- Job: one of the legs of a folding, crossed keyboard stand. Two legs, an arm tube and a foot tube make a frame; two frames turn on a common pivot.
- Datum: the pivot axis, at the leg's middle. A 14 mm steel bush is welded in there.
- Arm tube, 22 mm diameter: axis 528 mm above the pivot. Foot tube, 25 mm: axis 528 mm below.
- The leg leans 1.36° from square to both tubes; bush and tubes stay square to the frame.
- An M6 tapped steel plate, 6 mm thick and trimmed to suit, sits in each end, its middle 21 mm short of the tube's axis. Its screw pulls the tube onto the leg.
- Load: up to 109 N·m of bending at the pivot, in the plane in which the frames turn, plus knocks and players who lean on the keys.
- Indoor use, frequent handling. 90,000 a year.

Bending at the pivot decides the section. I use 22 x 30 x 1.5 mm rectangular tube with the 30 mm side in the plane of bending. The bush hole goes through the wide faces, around the neutral axis, and leaves about 1,130 mm³ of section modulus: 109 N·m gives 96 MPa. S355 leaves a factor of 3.7 for knocks and leaning players, and it welds well.

The tube is sawn to 1,046 mm, 5 mm short of each tube's axis, so the milled saddles cradle arm and foot without wrapping round them. Saddles and bush hole are cut 1.36° off square to take up the lean.

Two 5 mm holes in each narrow face at each end let the tapped plates be plug-welded from outside. The saddles leave those faces whole, and bending is small so near the ends. Holes are drilled in a jig, and the welded leg is powder coated.

CAD program (CadQuery, mm):

```python
"""Leg."""

from math import atan, cos, degrees, radians, sin
import cadquery as cq

LEG_W, LEG_H, LEG_WALL, LEG_R = 22, 30, 1.5, 2
LEG_SPAN, LEG_SHORT = 1056, 5  # from foot axis to arm axis; the horns end short of both
WIDE, NARROW = 110, 62  # between a frame's legs, at its two ends
FOOT_D = 25
ARM_D = 22
PLATE_DROP = 21
PLUG_WELD, PLUG_WELD_STEP = 5, 9  # two in each narrow face of a leg hold an end plate
BUSH_D = 14
SPLAY = degrees(atan((WIDE - NARROW) / 4 / (LEG_SPAN / 2 - PLATE_DROP)))

SADDLES = [(-LEG_SPAN / 2, FOOT_D), (LEG_SPAN / 2, ARM_D)]  # place along the frame, diameter


def across_leg(holes):
    """Holes through a leg's wide faces, square to the frame."""
    splay = radians(SPLAY)
    square = cq.Plane(origin=(0, 0, 0), xDir=(0, 1, 0), normal=(cos(splay), 0, sin(splay)))
    tools = cq.Workplane(square)
    for z, d in holes:
        tools = tools.union(cq.Workplane(square).center(0, z).circle(d / 2).extrude(2 * LEG_W, both=True))
    return tools


length = LEG_SPAN - 2 * LEG_SHORT
bore = (
    cq.Workplane("XY")
    .box(LEG_W - 2 * LEG_WALL, LEG_H - 2 * LEG_WALL, length)
    .edges("|Z")
    .fillet(LEG_R - LEG_WALL)
)
welds = (
    cq.Workplane("XZ")
    .rarray(PLUG_WELD_STEP, LEG_SPAN - 2 * PLATE_DROP, 2, 2)
    .circle(PLUG_WELD / 2)
    .extrude(LEG_H, both=True)
)

leg = (
    cq.Workplane("XY")
    .box(LEG_W, LEG_H, length)
    .edges("|Z")
    .fillet(LEG_R)
    .cut(bore)
    .cut(across_leg([(0, BUSH_D + 0.2)] + SADDLES))
    .cut(welds)
)

result = leg
```
